Behind the compartments of a hotel robot lie circuit boards and cables. They need a cover that a technician takes off from the rear.

Origin: the cabin's centre, halfway up; y points rearward.

- Visible outline in plan: rear face at y = 238 with R800, running into R90 corners centred at (±123.6, 137.1).
- The side covers end 56.2 degrees round each corner, measured from the rear. Leave a seam of about 1 mm.
- Cover above and cover below: edges at z = +317.5 and −317; seams of 2 to 2.5 mm.
- Eight pillars with M4 threads point rearward. Their ends lie at y = 183, at x = ±106 and z = ±96 and ±220.
- It carries no load of the machine.
- White, wiped daily, 1,500 a year.

The cover is one curved wall, 630 mm high and 3 mm thick, moulded in ABS, which gives a white surface without paint. It opens straight to the rear. Where it ends on the corners, the wall still slopes 34 degrees to that direction, so it leaves the mould without slides.

The pillars end about 45 mm inside the wall. Long screws through the wall would bow it inward as they tighten. Instead, eight hollow bosses reach in to the pillars, each a 10 mm well with a 3 mm floor. The short M4 screw clamps only that floor against its pillar, and the driver finds it down the well. Well and boss taper by 1 degree, and the boss wall is 2.2 mm, thinner than the shell, to limit sink marks on the visible face.

The holes are 4.5 mm wide, which gives the shell some room to be set to even seams.

The part in build123d (millimetres):

```python
"""Rear shell."""

import math
from functools import cache
from build123d import *

CABIN = (224, 238, 1000, 800, 90)
WALL, SEAM = 3, 2
PITCH = 316  # from one door seam to the next
JAMB = 55.6  # degrees round the corner at which doors and rear shell meet the side shells
CLEAR = {3: 3.4, 4: 4.5, 5: 5.5, 6: 6.6}
STANDOFF_H = 8
WELL_D = 10
WELL_WALL = 2.2
WELL_FLOOR = 3
BAY_BACK = 175
BACK_SCREW = (106, 62)
PILLAR_TOP = BAY_BACK + STANDOFF_H
UP = (Align.CENTER, Align.CENTER, Align.MIN)
SIDES = (1, -1)


def four(x, y, at=(0, 0)):
    return [(at[0] + s * x, at[1] + e * y) for e in (-1, 1) for s in SIDES]


def level(z):
    return Plane.XY.offset(z)


def across(y):
    """The upright plane at y, with x and z as its axes; it faces the front."""
    return Plane.XZ.offset(-y)


def slope(degrees):
    return math.tan(math.radians(degrees))


def corner(plan):
    """Centre of a plan's rear right corner radius."""
    a, b, side, end, r = plan
    start, span = Vector(a - side, 0), Vector(side - a, b - end)
    run = ((side - r) ** 2 - (end - r) ** 2 + span.length ** 2) / (2 * span.length)
    return start + span.normalized() * run + Vector(-span.Y, span.X).normalized() * math.sqrt((side - r) ** 2 - run ** 2)


def outline(plan, inset=0):
    """A plan as eight tangent arcs."""
    a, b, side, end, r = (size - inset for size in plan)
    c = corner(plan)
    p, q = (c + (c - centre).normalized() * r for centre in (Vector(a - side, 0), Vector(0, b - end)))
    with BuildSketch() as sketch:
        with BuildLine():
            for s in SIDES:
                ThreePointArc((s * p.X, -p.Y), (s * a, 0), (s * p.X, p.Y))
                ThreePointArc((-q.X, s * q.Y), (0, s * b), (q.X, s * q.Y))
                for e in SIDES:
                    RadiusArc((s * p.X, e * p.Y), (s * q.X, e * q.Y), -s * e * r)
        make_face()
    return sketch.sketch


def polygon(points):
    with BuildSketch() as sketch:
        with BuildLine():
            Polyline(*points, close=True)
        make_face()
    return sketch.sketch


def holes(plane, spots, d, depth):
    """Round holes that reach depth to each side of the plane."""
    with Locations(*[plane.location * Pos(*spot) for spot in spots]):
        Cylinder(d / 2, 2 * depth, mode=Mode.SUBTRACT)


def cones(places, d, length, draft, mode=Mode.ADD):
    """Drafted bosses or core pins that start with diameter d at each place and run along its z."""
    with Locations(*places):
        Cone(d / 2, d / 2 + length * slope(draft), length, align=UP, mode=mode)


def aft(spots, y):
    return [Location((x, y, z), (-90, 0, 0)) for x, z in spots]


@cache
def column(inset, height):
    """The cabin's upright body."""
    with BuildPart() as body:
        extrude(level(-height / 2) * outline(CABIN, inset), height)
    return body.part


def jamb(s, e, past, r):
    """A point at radius r on the upright seam of a cabin corner, moved past millimetres toward the side."""
    c, turn = corner(CABIN), math.radians(JAMB) + past / CABIN[4]
    return s * (c.X + r * math.sin(turn)), e * (c.Y + r * math.cos(turn))


def sector(name):
    """The share of the cabin's plan that a door skin, side shell or rear shell covers."""
    gap, far = SEAM / 2, 400
    return polygon({
        "door": [(gap, jamb(1, -1, 0, 0)[1]), (gap, -far), jamb(1, -1, -gap, far), jamb(1, -1, 0, 0)],
        "side": [jamb(1, -1, 0, 0), jamb(1, -1, gap, far), jamb(1, 1, gap, far), jamb(1, 1, 0, 0)],
        "rear": [jamb(1, 1, 0, 0), jamb(1, 1, 0, far), jamb(-1, 1, 0, far), jamb(-1, 1, 0, 0)]}[name])


def back_screws():
    return [spot for e in SIDES for spot in four(*BACK_SCREW, (0, e * PITCH / 2))]


@cache
def make_rear_shell():
    height, seat = 2 * PITCH - SEAM, PILLAR_TOP
    with BuildPart() as room:
        add(column(WALL, height))
        cones(aft(back_screws(), seat), WELL_D + 2 * WELL_WALL, 70, 1, Mode.SUBTRACT)
    with BuildPart() as shell:
        add(column(0, height))
        extrude(sector("rear"), height, both=True, mode=Mode.INTERSECT)
        add(room.part, mode=Mode.SUBTRACT)
        cones(aft(back_screws(), seat + WELL_FLOOR), WELL_D, 70, 1, Mode.SUBTRACT)
        holes(across(seat), back_screws(), CLEAR[4], 10)
    return shell.part


result = make_rear_shell()
```
